The lift of a palletizing robot runs on two vertical rails on the front of a hollow steel column. This part is the column's front wall.
- It closes the column across two side walls, each 5 mm thick, whose outer faces are 400 mm apart.
- It reaches from the turntable to the column's top, 2,905 mm higher.
- The rails' seats are welded to its outer face, centred about 165 mm either side of the middle.
- Each guide block pushes or pulls square to the wall with up to 14 kN, anywhere along the rails.
- Fitters and cleaners touch its outer edges.
- 60 a year, for damp, corrosive dust.

Width and height follow from the column, so thickness is the real choice. A block's 14 kN acts 32.5 mm inside the middle of the side wall and bends the plate by 455 N m. If about 300 mm of height shares this, an 8 mm plate sees some 140 MPa. A 5 mm plate, like the side walls, would see over 360 MPa and yield, as S235 holds 235 MPa.

The wall is therefore one laser-cut plate of 400 x 2,905 x 8 mm. It overlaps the edges of both side walls, which leaves a straight corner to weld. It has no holes. The rim of the outer face is broken by 0.3 mm, for hands and for the paint.

CAD program (build123d, mm):

```python
"""Column front."""

from build123d import *

def about(size, middle=0):
    return middle - size / 2, middle + size / 2


EDGE_BREAK = 0.3  # on cut edges that a hand meets
COLUMN_Y = 400
COLUMN_H = 2905
FRONT_T = 8


def block(xs, ys, zs, mode=Mode.ADD):
    with Locations(tuple(sum(span) / 2 for span in (xs, ys, zs))):
        Box(*(abs(b - a) for a, b in (xs, ys, zs)), mode=mode)


def break_rims(*faces):
    chamfer([edge for face in faces for edge in face.edges()], EDGE_BREAK)


with BuildPart() as front:
    block((0, FRONT_T), about(COLUMN_Y), (0, COLUMN_H))
    break_rims(front.faces().sort_by(Axis.X)[0])

result = front.part
```
